Parents open this door with a cross-head screwdriver every time they charge a toy quadcopter. It is the floor under the cell and the left end of the body. Datum: floor beneath the toy; x right from its axis.

The body there is 52.6 long and 28 wide at the seam, height 36, with its belly at 7. The lower shell ends at an upright seam at x = -22 and leaves a bay 25.8 wide up to x = 23.3, where its own 0.8 floor begins. The upper shell's skirt starts at 36, inner face at x = -25.5; a 4.2 wide gate in it, up to 41, needs closing. The cell, 42 × 25 and 13 g, lies at height 11.

A brass M1.6 insert sits at x = -22.4, from 12.7 up. Its screw is 7 long: 2.8 of thread, a 1.1 neck, a 3.2 head. The screw must not get lost.

The door must hold against 30 N down at mid-floor, and 30 N outward at height 34 on its end. 100,000 a year.

Mid-floor, 30 N between the far edge and the screw bends the door with about 350 N mm. A flat 0.8 mm polypropylene floor would see 130 MPa. A grid of ribs up to the cell's height of 11 mm cuts this to about 28 MPa, close to the material's limit, so this pull must be tested.

The door is moulded as one piece, cap and floor together. A tab 17 mm wide hooks over the shell's floor at the far end. Two claws stand behind the upper skirt; an outward pull puts about 14 N on each, or 7 MPa in shear, since draft leaves them only 0.8 × 2.6 mm at the seam. Their outer faces are arcs about the far end, so the door swings in freely but cannot leave while the screw holds it up.

A plain 0.8 mm wall between the claws would be too weak for that outward pull. Over the 19.2 mm between them, 30 N bends the cap's top edge with 72 to 144 N mm, depending on how stiffly the claws hold it. The top 10 mm of a 0.8 mm wall would see 68 to 135 MPa, where polypropylene yields at about 30. This band is therefore thickened outward to 2 mm from claw to claw, which brings it down to 22 MPa at most. It stands out 1.2 mm below the upper skirt and adds 0.2 g. The claws pass the pull on to the skirt's free edge, so this pull too must be tested, on the closed body.

The thread is driven once through a 1.3 mm hole in a lip. After that the neck turns freely and the screw stays in the door. Above the lip there is 3 mm of room, enough for the thread to back right out of the insert.

The part in CadQuery (millimetres):

```python
"""Battery door."""

import math
import cadquery as cq

DRAFT = 0.6  # degrees, on walls and bosses
WALL = 0.8
DOOR_SCREW_D = 1.6
DOOR_SCREW_L = 7
DOOR_THREAD_L = 2.8
DOOR_HEAD_D = 3.2
DOOR_HEAD_H = 1.3
LIP_D = 1.3
LIP_T = 1.2
TUB_R, TUNNEL_L, TUNNEL_W, TUNNEL_CORNER, TUB_EDGE = 22.3, 52.6, 28, 2.5, 1.3
FLOOR_Z, SEAM_Z, TOP_Z = 7, 36, 45
STRUT_W = 4.2
STRUT_Z = 41
DOOR_X, DOOR_END, DOOR_GAP, DOOR_SCREW_X, DOOR_POST_W = -22, 23.3, 0.15, -22.4, 4.4
TAB_L, TAB_W, TAB_T, TRAY_X, TRAY_CELLS = 1.75, 17, 1.2, -21, (2, 3)  # the door's tab, and its ribbed tray under the cell
CLAW_Y, CLAW_T, CLAW_H, CLAW_BACK = 9.6, 1.4, 3, -22.3  # hook the door's cap behind the upper shell's skirt
BAND_T, BAND_H = 2, 10  # the cap's wall along its top edge, from claw to claw
CELL_Z = 11
BAY_W = TUNNEL_W - 2 * WALL - 0.6


def lean(height, angle=DRAFT):
    return abs(height) * math.tan(math.radians(angle))


def pin(d, z0, z1, at=(0, 0), draft=DRAFT):
    """A round boss or hole, d across at z0; it narrows toward z1, or widens if the draft is negative."""
    return (
        cq.Workplane("XZ", origin=(at[0], at[1], 0))
        .polyline([(0, z0), (d / 2, z0), (d / 2 - lean(z1 - z0, draft), z1), (0, z1)])
        .close()
        .revolve(360, (0, 0, 0), (0, 1, 0))
    )


def block(x0, x1, width, z0, z1, y=0, corner=0, draft=DRAFT):
    """A rib or box of these sizes at z0; it narrows toward z1, or widens if the draft is negative."""
    if draft < 0:
        more = lean(z1 - z0, -draft)
        return block(x0 - more, x1 + more, width + 2 * more, z1, z0, y, corner, -draft)
    outline = cq.Sketch().rect(x1 - x0, width)
    if corner:
        outline = outline.vertices().fillet(corner)
    base = cq.Plane(origin=((x0 + x1) / 2, y, z0), xDir=(1, 0, 0), normal=(0, 0, z1 - z0))
    return cq.Workplane(base).placeSketch(outline).extrude(abs(z1 - z0), taper=draft)


def tub(z, inset=0.0):
    """The tunnel's skin from the seam to its top or floor at z; with an inset, the room inside it."""
    end = z - math.copysign(inset, z - SEAM_Z)
    half = TUNNEL_L / 2 - inset
    return (
        block(-half, half, TUNNEL_W - 2 * inset, SEAM_Z, end, corner=TUNNEL_CORNER - inset)
        .faces(">Z" if z > SEAM_Z else "<Z")
        .edges()
        .fillet(TUB_EDGE - inset)
    )


def notch(grow=0.0):
    """The gate in the upper shell's skirt, which the door's tongue closes."""
    return block(TUB_R - 3, TUNNEL_L, STRUT_W + 2 * grow, SEAM_Z, STRUT_Z + grow)


def tongue():
    """Rises from the seam into the gate in the upper shell's skirt, and closes it."""
    room = block(WALL - TUNNEL_L / 2, TUNNEL_L / 2 - WALL, TUNNEL_W, SEAM_Z, TOP_Z, draft=-DRAFT)
    gate = notch(-0.1).rotate((0, 0, 0), (0, 0, 1), 180)
    return tub(TOP_Z).intersect(gate).cut(room)


def door_side(gap=0.0):
    """All that lies beyond the door's upright seam."""
    return (
        cq.Workplane("XZ")
        .polyline([(-TUNNEL_L, 0), (DOOR_X - gap + lean(SEAM_Z), 0), (DOOR_X - gap, SEAM_Z), (DOOR_X - gap, TOP_Z), (-TUNNEL_L, TOP_Z)])
        .close()
        .extrude(TUNNEL_W / 2 + 0.5, both=True)
    )


DOOR_SEAT_Z = FLOOR_Z + DOOR_HEAD_H + 0.2
INSERT_Z = DOOR_SEAT_Z + DOOR_SCREW_L - DOOR_THREAD_L


def door_counterbore():
    return pin(DOOR_HEAD_D + 0.3, DOOR_SEAT_Z, FLOOR_Z - 1, (DOOR_SCREW_X, 0), -DRAFT)


def door_tray():
    """The door's floor, with the grid of ribs that stiffens it and carries the cell."""
    end, width, (columns, rows) = DOOR_END - DOOR_GAP, BAY_W - 0.4, TRAY_CELLS
    along, across = (end - TRAY_X - WALL) / columns, (width - WALL) / rows
    pocket = block((WALL - along) / 2, (along - WALL) / 2, across - WALL, CELL_Z, FLOOR_Z + WALL, corner=0.5)
    pockets = (
        cq.Workplane("XY", origin=((TRAY_X + end) / 2, 0, 0))
        .rarray(along, across, columns, rows)
        .eachpoint(lambda loc: pocket.val().moved(loc))
    )
    return (
        block(DOOR_X - 1, end, width, FLOOR_Z, FLOOR_Z + WALL)
        .union(block(TRAY_X, end, width, FLOOR_Z, CELL_Z))
        .cut(pockets)
    )


def door_claw(y):
    """A rib up the cap, whose tip stands behind the upper shell's skirt. The tip's outer face is an arc about the door's tab:
    it swings in freely, and cannot leave while the screw holds the door up."""
    skirt, root, top = WALL - TUNNEL_L / 2, FLOOR_Z + WALL / 2, SEAM_Z + CLAW_H
    swing = math.hypot(DOOR_END - skirt, SEAM_Z - FLOOR_Z) - 0.05
    sweep = cq.Workplane("XZ", origin=(DOOR_END, y, FLOOR_Z)).circle(swing).extrude(CLAW_T, both=True)
    return (
        block(skirt, CLAW_BACK, CLAW_T, root, top, y)
        .intersect(sweep)
        .union(block(skirt - WALL, CLAW_BACK, CLAW_T, root, SEAM_Z, y).intersect(tub(FLOOR_Z, WALL / 2)))
        .union(block(CLAW_BACK - 1, TRAY_X + WALL / 2, WALL, root, CELL_Z - 0.2, y))
    )


def make_battery_door():
    """The tunnel's end cap and floor in one: a tab at the far end, one screw at the near end, and two claws at the cap's top."""
    end, tab, at = DOOR_END - DOOR_GAP, FLOOR_Z + WALL + 0.05, (DOOR_SCREW_X, 0)
    door = tub(FLOOR_Z).cut(tub(FLOOR_Z, WALL)).intersect(door_side(DOOR_GAP))
    door = door.union(door_tray()).union(door_claw(-CLAW_Y)).union(door_claw(CLAW_Y))
    # thickened outward, the cap's top edge carries an outward pull to the claws
    door = door.union(block(WALL - TUNNEL_L / 2 - BAND_T, WALL - TUNNEL_L / 2 - 0.1, 2 * CLAW_Y + CLAW_T, SEAM_Z, SEAM_Z - BAND_H, corner=0.5))
    door = door.union(block(end - WALL / 2, end + TAB_L, TAB_W, tab, tab + TAB_T))
    door = door.union(block(WALL - TUNNEL_L / 2 - 0.1, DOOR_SCREW_X + DOOR_POST_W / 2 + 0.1, DOOR_POST_W, FLOOR_Z + 0.5, INSERT_Z, corner=0.6))
    # over the lip, the thread has room to back right out of the insert
    door = (
        door.cut(door_counterbore())
        .cut(pin(LIP_D, FLOOR_Z, INSERT_Z, at, 0))
        .cut(pin(DOOR_SCREW_D + 0.2, DOOR_SEAT_Z + LIP_T, INSERT_Z, at, -DRAFT))
    )
    return door.union(tongue())


result = make_battery_door()
```
